A cross shaft in a robot's wrist has a bevel gear in oil at one end and a belt pulley in a dry room at the other. Design the carrier for its bearings, so that shaft and gear go in and out as one cartridge.

Measure from the gear's apex along the shaft. The gear is 31.3 mm across and its back ends at 22.5, shim included. The aluminium wrist body has a 35 mm bore up to 40, then a 54 mm pocket up to the dry room's floor at 46. The pulley turns 1 mm above that floor. A second, similar cartridge lies 40 mm beside this one.

Bearings are 12 x 28 x 8 mm, two of them; the lip seal is 16 x 24 x 4. The shaft runs at 6,000 rpm, and the belt's working pull peaks near 46 N. No oil may pass. Quantity: 800 a year.

The sleeve is 34.96 mm outside, so it slips into its bore, and the 31.3 mm gear passes through the same bore with it. I turn it from C45. Steel grows like the bearings, so their seats keep their fit when the aluminium body warms.

It runs from 22.5 to 46 mm, flush with the dry room's floor. Each end is bored to 28.02 mm for a bearing. Between them a 24 mm bore takes the lip seal, and its two faces are the bearings' shoulders.

An O-ring groove seals the outside. I put it over the 24 mm bore, where 3.9 mm of wall remain; over a bearing seat it would be 1.9.

The flange, 53 mm across and 3 mm thick, seats at 40. Two M4 button screws hold it, and their heads stay below the pulley. Flats 39 mm apart leave 1 mm to the cartridge beside it.

The part in FreeCAD (millimetres):

```python
"""Short sleeve. The gear's apex is at z = 0, and distances from it along the shaft run toward -z."""

import math
import FreeCAD as App
import Part
from FreeCAD import Vector

LEAD_IN, PLAY, SLIP = 0.5, 0.04, 0.02  # chamfer of a seat; off a pilot; a seat over its bearing
SEAL_LEAD = 20
SEAL_MOUTH = 0.35
CLEAR = {4: 4.5}
BELT_FLOOR = -46
BEARINGS = {"6001": (12, 28, 8)}
SEALS = {16: (24, 4)}  # seat and width of the lip seal on each shaft
SHIM = 0.5
GROOVE = (2.65, 1.55)
MITRE_BACK = 22
SLEEVE_D = 35
SLEEVE_FROM = MITRE_BACK + SHIM
SLEEVE_TO = 58.5
SLEEVE_SEAL = 34
SLEEVE_FLANGE, SLEEVE_FLATS, SLEEVE_T, SLEEVE_SCREW, SLEEVE_SEAT = 53, 39, 3, 22, 40
SEAL_LAND = 16


def tan(degrees):
    return math.tan(math.radians(degrees))


def turned(profile):
    """Revolves a closed profile of (radius, height) about z."""
    points = [Vector(r, 0, z) for r, z in profile]
    face = Part.Face(Part.makePolygon(points + points[:1]))
    return face.revolve(Vector(0, 0, 0), Vector(0, 0, 1), 360)


def bearing_seat(size):
    """The bore for a ball bearing. Its outer ring slips in where it stands still under its load."""
    return BEARINGS[size][1] + SLIP


def cord_groove(d, z):
    return d - 2 * GROOVE[1], z - GROOVE[0] / 2, z + GROOVE[0] / 2


SLEEVE_SPOTS = [(0, s * SLEEVE_SCREW) for s in (-1, 1)]


def sleeve(end, seat):
    """It slips into its bore, and two screws hold its flange on the seat; the bearings' outer rings bear on the two sides of its middle."""
    r = (SLEEVE_D - PLAY) / 2
    flange = SLEEVE_FLANGE / 2
    groove_d, groove_low, groove_high = cord_groove(SLEEVE_D, -SLEEVE_SEAL)
    outer = [
        (r - LEAD_IN, -end),
        (r, -end + LEAD_IN),
        (r, -seat - SLEEVE_T),
        (flange, -seat - SLEEVE_T),
        (flange, -seat),
        (r, -seat),
        (r, groove_low),
        (groove_d / 2, groove_low),
        (groove_d / 2, groove_high),
        (r, groove_high),
        (r, -SLEEVE_FROM - LEAD_IN),
        (r - LEAD_IN, -SLEEVE_FROM),
    ]

    bearing = bearing_seat("6001") / 2
    width = BEARINGS["6001"][2]
    seal = SEALS[SEAL_LAND][0] / 2
    edge = min(LEAD_IN, 0.3)
    inner = [
        (bearing + edge, -end),
        (bearing, -end + edge),
        (bearing, -end + width),
        (seal, -end + width),
        (seal, -SLEEVE_FROM - width - SEAL_MOUTH / tan(SEAL_LEAD)),
        (seal + SEAL_MOUTH, -SLEEVE_FROM - width),
        (bearing, -SLEEVE_FROM - width),
        (bearing, -SLEEVE_FROM - edge),
        (bearing + edge, -SLEEVE_FROM),
    ]

    body = turned(outer + inner[::-1])
    screws = [
        Part.makeCylinder(CLEAR[4] / 2, SLEEVE_T + 1, Vector(x, y, -seat - SLEEVE_T - 0.5))
        for x, y in SLEEVE_SPOTS
    ]
    return body.cut(screws)


INNER_BELT = BELT_FLOOR

flats = Part.makeBox(
    SLEEVE_FLATS, 2 * SLEEVE_FLANGE, 2 * SLEEVE_TO,
    Vector(-SLEEVE_FLATS / 2, -SLEEVE_FLANGE, -SLEEVE_TO),
)

result = sleeve(-INNER_BELT, SLEEVE_SEAT).common(flats)
Part.show(result)
```
